The moving platform of a tube mixer runs round a circle of 2 mm radius at up to 3,000 rpm, without turning, and should be light. It stands on four 20 mm legs, each held by an M6 screw from above, on a 300 x 144 mm grid about its centre. A 47 mm bearing holder is drawn up under the centre by four M4 screws on a 40 mm circle, at 45° to the sides. On top lies a removable foam pad, 25 mm thick, that carries the rack; pad, rack and tubes push sideways with 230 N, far more than friction holds. Up to 72 N rests on it. Two fixed posts of 22 mm stand 179 mm either side of the centre on the long axis. Spilled liquid must not run down into the bearing.

Friction won't hold the pad, so the tray needs sides. It is a 322 x 198 mm pan with four rims 20 mm high; the short rim takes the 230 N at about 0.1 MPa. At the ends it keeps 5 mm from the posts, throw included.

5052-H32 sheet, 3 mm thick, is light and bends well. The blank is laser-cut and folded on the brake with an inside radius of one thickness. The rims' ends are mitred at 45°. Where two bends meet, a round relief of 3 mm radius takes the place of a sharp notch, since the legs flex these corners at every turn and a crack would start there.

The floor is closed over the bearing; apart from the corner reliefs, only screw holes go through it. The leg holes end less than 2 mm from a bend, which would pull them out of shape, so they are drilled after folding. Powder coating finishes it, with the legs' seats masked for earth.

The part in FreeCAD (millimetres):

```python
"""Tray."""

import math

import FreeCAD as App
import Part
from FreeCAD import Vector

CLEAR = {3: 3.4, 4: 4.5, 5: 5.5, 6: 6.6, 10: 11}
HOLDER_PCD = 40
LEG_GRID = (300, 144)
TRAY_W = 322
TRAY_D = 198
TRAY_H = 20
TRAY_T = 3
TRAY_RELIEF_R = 3  # where two bends meet; the legs flex these corners at every turn
FLOOR_W, FLOOR_D = TRAY_W - 4 * TRAY_T, TRAY_D - 4 * TRAY_T


def corners(size, at=(0, 0)):
    return [(at[0] + i * size[0] / 2, at[1] + j * size[1] / 2) for j in (-1, 1) for i in (-1, 1)]


def ring_of(pcd, count, start=0):
    angles = [math.radians(start + 360 * k / count) for k in range(count)]
    return [(pcd / 2 * math.cos(a), pcd / 2 * math.sin(a)) for a in angles]


LEGS = corners(LEG_GRID)
HOLDER_SCREWS = ring_of(HOLDER_PCD, 4, 45)


def tray_rim(length, reach):
    """One rim with its bend, at y = reach; its ends are cut back at 45 degrees, and the corner reliefs run into the bend."""
    t, rise = TRAY_T, TRAY_H - 2 * TRAY_T
    x, r = length / 2, 1.5 * t
    middle = Part.Arc(
        Vector(-x, reach, 2 * t - r),
        Vector(-x, reach + r * math.sin(math.pi / 4), 2 * t - r * math.cos(math.pi / 4)),
        Vector(-x, reach + r, 2 * t),
    ).toShape()
    reliefs = [Part.makeCylinder(TRAY_RELIEF_R, TRAY_H, Vector(i * x, reach, 0)) for i in (-1, 1)]
    bend = Part.Shell(middle.extrude(Vector(length, 0, 0)).cut(reliefs).Faces)
    halves = [bend.makeOffsetShape(d, 1e-5, fill=True) for d in (t / 2, -t / 2)]

    y = reach + 2 * t
    wall = Part.Face(Part.makePolygon([
        Vector(-x, y, 2 * t),
        Vector(x, y, 2 * t),
        Vector(x - rise, y, TRAY_H),
        Vector(-x + rise, y, TRAY_H),
        Vector(-x, y, 2 * t),
    ])).extrude(Vector(0, -t, 0))
    return wall.multiFuse(halves)


floor = Part.makeBox(FLOOR_W, FLOOR_D, TRAY_T, Vector(-FLOOR_W / 2, -FLOOR_D / 2, 0))
floor = floor.cut([
    Part.makeCylinder(TRAY_RELIEF_R, TRAY_T, Vector(x, y, 0)) for x, y in corners((FLOOR_W, FLOOR_D))
])

long_rim = tray_rim(FLOOR_W, FLOOR_D / 2)
short_rim = tray_rim(FLOOR_D, FLOOR_W / 2)
rims = []
for angle in (0, 180):
    rims.append(long_rim.rotated(Vector(0, 0, 0), Vector(0, 0, 1), angle))
    rims.append(short_rim.rotated(Vector(0, 0, 0), Vector(0, 0, 1), angle + 90))
tray = floor.multiFuse(rims).removeSplitter()

holes = [Part.makeCylinder(CLEAR[4] / 2, TRAY_T, Vector(x, y, 0)) for x, y in HOLDER_SCREWS]
holes += [Part.makeCylinder(CLEAR[6] / 2, TRAY_T, Vector(x, y, 0)) for x, y in LEGS]

result = tray.cut(holes)
Part.show(result)
```
